We need the toothed wheel that drives a rubber track on a slow tracked mower.

The track has steel drive bars every 60 mm. Each bar's crown is rounded to 18 mm radius and stands 12 mm above the belt's inner face. Between the bars are windows 25 mm long and 16 mm wide, on the track's centre line. The belt is 10 mm thick and its pitch line lies 7 mm below the inner face.

The wheel turns at 71 rpm and must move the machine at about 2 km/h. It sits on a steel hub with a 50 mm seat. The hub's 64 mm shoulder is 5 mm outboard of the track's centre line. Peak torque is 180 N m, either way. Grit and wet grass get between wheel and track. We build 400 machines a year with two each.

2 km/h at 71 rpm needs about 470 mm per turn. Eight links of 60 mm come closest, with a pitch radius of 76.4 mm.

The wheel is a flat plate, laser-cut from 10 mm S355, so it passes the 16 mm windows with 3 mm each side. It is welded to the hub and powder-coated. Its bore of 50.3 mm slips over the seat.

The bars' crowns run at 76.4 − 7 − 12 = 57.4 mm radius, and that is the pockets' floor. The pockets have 24 mm radius against the bars' 18, which leaves room for grit. The teeth reach 78.5 mm, just short of the belt's outer face, and their corners are rounded to 4 mm.

Peak pull is 180 / 0.0764 = 2.36 kN. On one tooth's tip this gives about 55 MPa at the weakest section, where the tooth is 17 mm wide. Four 24 mm holes lie under teeth, where the plate is deepest.

The part in OpenSCAD (millimetres):

```openscad
// Sprocket.

$fn = 192;

PITCH_R = 89;
TRACK_INSIDE = 82;
BAR_H = 12;
SPROCKET_TEETH = 8;
SPROCKET_R = 76.4;
SPROCKET_T = 10;
SPROCKET_TIP = 78.5;
SPROCKET_POCKET_R = 24;
SPROCKET_HOLES = [4, 45, 24];  // count, radius, diameter
HUB_SEAT_D = 50;
TIP_FILLET = 4;

module polar(radius, count, start = 0) {
    for (i = [0 : count - 1])
        rotate(start + i * 360 / count)
            translate([radius, 0])
                children();
}

module toothed_disc() {
    offset(r = TIP_FILLET)
        offset(delta = -TIP_FILLET)
            difference() {
                circle(SPROCKET_TIP);
                polar(SPROCKET_R - PITCH_R + TRACK_INSIDE - BAR_H + SPROCKET_POCKET_R, SPROCKET_TEETH)
                    circle(SPROCKET_POCKET_R);
            }
}

module sprocket() {
    linear_extrude(height = SPROCKET_T, center = true)
        difference() {
            toothed_disc();
            polar(SPROCKET_HOLES[1], SPROCKET_HOLES[0], 180 / SPROCKET_TEETH)
                circle(d = SPROCKET_HOLES[2]);
            circle(HUB_SEAT_D / 2 + 0.15);
        }
}

sprocket();
```
